Design the left foot of a 1.9 kg biped. It holds the servo that rolls the ankle, and at times it carries the whole robot.

Datum: the roll axis, at the plane of the servo's tabs.

- Servo output forward, case 40.3 x 20 mm lying flat and outward, 26.6 mm deep, tabs from 16.8 mm inward to 36.8 mm outward, fixing holes 48 x 10 mm.
- The ankle bracket's cheeks stand 18.5 to 21 mm ahead and 37 to 39.5 mm behind, rounded to 11 mm about the axis. Its web passes 16.5 mm above, from 8.5 mm inward to 27.5 mm outward.
- The rear cheek holds a bearing. Its inner ring, front face 36.5 mm behind the datum, is clamped to the foot by an M3 screw.
- Roll: 12 degrees outer edge up, 25 inner edge up.
- The ankle's pitch axis crosses 11 mm behind the datum; its servo holds 0.88 N m.
- The robot's middle plane is 28.5 mm inward. The floor may be at most 20 mm below the axis, including a 1 mm glued pad.
- 100 a year, indoors.

How long should the sole be? The ankle holds 0.88 N m against 1.9 × 9.81 = 18.6 N, so it can carry the weight 47 mm from its pitch axis. The sole reaches 53 mm ahead of that axis and 51 behind, 104 mm in all. It is 63 mm wide, from 20.5 mm inward to 42.5 outward, which covers the servo's tabs and leaves 8 mm to the middle plane.

The plate is 5 mm thick. Its top lies 12.5 mm below the roll axis, 1.5 mm clear of the bracket's cheeks.

A 16 mm deep mount takes the tab screws. It is open at the top, so the servo drops in, and ends 10 mm above the axis, level with the case. At 12 degrees of roll that leaves about 0.4 mm to the web. Behind the case an 8.5 mm post carries the M3 insert for the bearing's screw.

The foot is PETG, printed on its sole. Mount and post rise across the layers, so a 1 mm chamfer thickens the mount's root.

The part in build123d (millimetres):

```python
"""Left foot."""

import functools
import math
from build123d import *

X, Y, Z = Vector(1, 0, 0), Vector(0, 1, 0), Vector(0, 0, 1)
CUT = Mode.SUBTRACT
LEAD_IN = 0.4
TAB_HOLES = [(x, y) for x in (-14, 34) for y in (-5, 5)]  # the standard 48 x 10 pattern
HORN_FACE = 18.5
POCKET_X, POCKET_W, POCKET_DEPTH = (-10.5, 30.5), 20.5, 27  # takes cases up to 40.7 x 20
LEAD_SLOT_X, LEAD_SLOT_W = -18, 5  # grommet and lead slide down this slot as the servo goes in
INSERT_D = 4
M3_CLEAR = 3.4
TAB_PILOT = 2
SHEET = 2.5
BRACKET_X = (-HORN_FACE - SHEET, 39.5)
BOSS_NOSE_D = 14
BOSS_TOP = 36
BEARING_W = 3
PIVOT_INSERT_L, PIVOT_FACE = 5.7, BRACKET_X[1] - BEARING_W  # the insert stands proud of the boss, and touches the inner ring only
FOOT_X, FOOT_Y, FOOT_Z, FOOT_R = (-20.5, 42.5), (-42, 62), (-17.5, -12.5), 5
MOUNT_DEPTH, MOUNT_TOP = 16, 10
POST_FOOT = (-2, 16)  # carries the bearing behind the servo


def block(x, y, z, mode=Mode.ADD):
    with Locations((min(x), min(y), min(z))):
        Box(abs(x[1] - x[0]), abs(y[1] - y[0]), abs(z[1] - z[0]), align=Align.MIN, mode=mode)


def both(half):
    return -half, half


def stud(at, along, d, length, mode=Mode.ADD):
    with Locations(Plane(at, z_dir=along)):
        Cylinder(d / 2, length, align=(Align.CENTER, Align.CENTER, Align.MIN), mode=mode)


def bore(at, along, d, depth, lead_in=0.0):
    stud(at, along, d, depth, CUT)
    if lead_in:
        with Locations(Plane(at, z_dir=along)):
            Cone(d / 2 + lead_in, d / 2, lead_in, align=(Align.CENTER, Align.CENTER, Align.MIN), mode=CUT)


def outline(plane, corners):
    """A closed outline of (u, v) corners; a third number rounds that corner."""
    with BuildSketch(plane) as sketch:
        area = sum(a[0] * b[1] - b[0] * a[1] for a, b in zip(corners, [*corners[1:], corners[0]]))
        Polygon(*[c[:2] for c in corners[::1 if area > 0 else -1]], align=None)
        for u, v, radius in (c for c in corners if len(c) == 3):
            fillet(sketch.vertices().sort_by_distance((u, v, 0))[0], radius)
    return sketch.sketch


def rounded(plane, u, v, radius):
    return outline(plane, [(u[0], v[0], radius), (u[1], v[0], radius), (u[1], v[1], radius), (u[0], v[1], radius)])


def front_view(y):
    """The plane at y in which u is x and v is z; it faces forward."""
    return Plane.XZ.offset(-y)


def turned(point, degrees, about=(0, 0)):
    c, s = math.cos(math.radians(degrees)), math.sin(math.radians(degrees))
    return about[0] + point[0] * c - point[1] * s, about[1] + point[0] * s + point[1] * c


def tangent(point, radius, way):
    """Where a line from the point touches the circle about the origin; way is 1 counter-clockwise of the point."""
    return turned((radius, 0), math.degrees(math.atan2(point[1], point[0]) + way * math.acos(radius / math.hypot(*point))))


def seat(origin, x_dir, z_dir):
    return Location(Plane(origin, x_dir, z_dir))


def servo_pocket(place, pilot_depth, slot=True):
    """The servo's pocket with its lead-in, the slot for its grommet and lead, and four pilots for the tab screws."""
    x0, x1 = POCKET_X
    with Locations(place):
        block(POCKET_X, both(POCKET_W / 2), (-POCKET_DEPTH, 0), CUT)
        if slot:
            block((LEAD_SLOT_X, x0), both(LEAD_SLOT_W / 2), (-POCKET_DEPTH, 0), CUT)
        for x, y in TAB_HOLES:
            bore((x, y, 0), -Z, TAB_PILOT, pilot_depth)
    rims = [Plane(place).offset(-depth) * Pos((x0 + x1) / 2, 0) * Face.make_rect(x1 - x0 + 2 * flare, POCKET_W + 2 * flare) for depth, flare in ((0, LEAD_IN), (LEAD_IN, 0))]
    loft(rims, ruled=True, mode=CUT)


def pivot_hole(at, along):
    """The insert's hole ends in a shoulder that sets how far it stands out; the melt goes into the hole beyond."""
    depth = PIVOT_INSERT_L - (PIVOT_FACE - BOSS_TOP)
    bore(at, along, INSERT_D, depth)
    bore(at, along, M3_CLEAR, depth + 1.5)


def roll_seat(s):
    return seat((0, 0, 0), s * X, -Y)


@functools.cache
def make_left_foot():
    (x0, x1), (sole, top) = FOOT_X, FOOT_Z
    r, a, b = BOSS_NOSE_D / 2, (POST_FOOT[0], top), (POST_FOOT[1], top)
    with BuildPart() as foot:
        extrude(rounded(Plane.XY.offset(sole), FOOT_X, FOOT_Y, FOOT_R), top - sole)
        extrude(outline(front_view(MOUNT_DEPTH), [(x0, top), (x1, top), (x1, MOUNT_TOP, FOOT_R), (x0, MOUNT_TOP, FOOT_R)]), MOUNT_DEPTH)
        roots = foot.edges().filter_by(Axis.X).filter_by_position(Axis.Z, top, top).filter_by_position(Axis.Y, 0, MOUNT_DEPTH)
        chamfer(roots, 1)
        with BuildSketch(front_view(BOSS_TOP)):
            with BuildLine():
                Polyline(tangent(a, r, -1), a, b, tangent(b, r, 1))
                ThreePointArc(tangent(b, r, 1), (0, r), tangent(a, r, -1))
            make_face()
        extrude(amount=BOSS_TOP - POCKET_DEPTH - 0.5, dir=-Y)
        servo_pocket(roll_seat(1), MOUNT_DEPTH, slot=False)  # open at the top, where the servo drops in
        pivot_hole((0, BOSS_TOP, 0), -Y)
    return foot.part


result = make_left_foot()
```
